- Seals a removable end panel to a robot's hull: IP65, from -20 to +40 °C, opened for service many times.
- Panel: 328 × 180, stiff and flat. Hull window: 290 × 140 with 12 mm corners, on the same centre.
- Ten M5 screws at x = ±154 and ±51 with y = ±80, and at (±154, 0). Their threads go right through the hull's wall, so each screw has an O-ring under its head.
- Each screw passes a steel ring, 9 outside and 2 high, that stops the panel 2 mm off the hull.
- Both faces are painted aluminium.
- 20 a year.

The steel rings fix the gap at 2 mm, so the only question is how thick the foam starts. At 3 mm it is squeezed by a third. That is enough to follow uneven paint, and the rings keep anyone from crushing it with a screwdriver.

Closed-cell EPDM suits weather and cold, and water cannot soak through its cut edges. It is cut as one frame from sheet, so there is no joint to leak at a corner.

The frame covers the whole land between panel edge and window, 19 to 20 wide. Its holes are 9, the size of the rings, so the foam holds them in place while the panel goes on. At least 4.5 of foam remains between each hole and the window, and 5.5 to the outside.

The model, in CadQuery:

```python
"""Panel gasket."""

import cadquery as cq

HULL_HALF = 180
SIDE_T = 10
INSIDE = HULL_HALF - SIDE_T
GASKET_FREE = 3
LIMITER_D = 9
FILLET = 5  # the leg of the hull's welds
PANEL = (2 * (INSIDE - FILLET - 1), 180)
WINDOW = (290, 140)
PANEL_SCREWS = [(x, y) for x in (-154, -51, 51, 154) for y in (-80, 80)] + [(-154, 0), (154, 0)]
size = PANEL
window = WINDOW
screws = PANEL_SCREWS

opening = cq.Workplane("XY").rect(*window).extrude(GASKET_FREE).edges("|Z").fillet(12)

piece = (
    cq.Workplane("XY")
    .rect(*size)
    .extrude(GASKET_FREE)
    .edges("|Z")
    .fillet(5)
    .cut(opening)
    .faces(">Z")
    .workplane(origin=(0, 0, GASKET_FREE))
    .pushPoints(screws)
    .hole(LIMITER_D)
)

result = piece
```
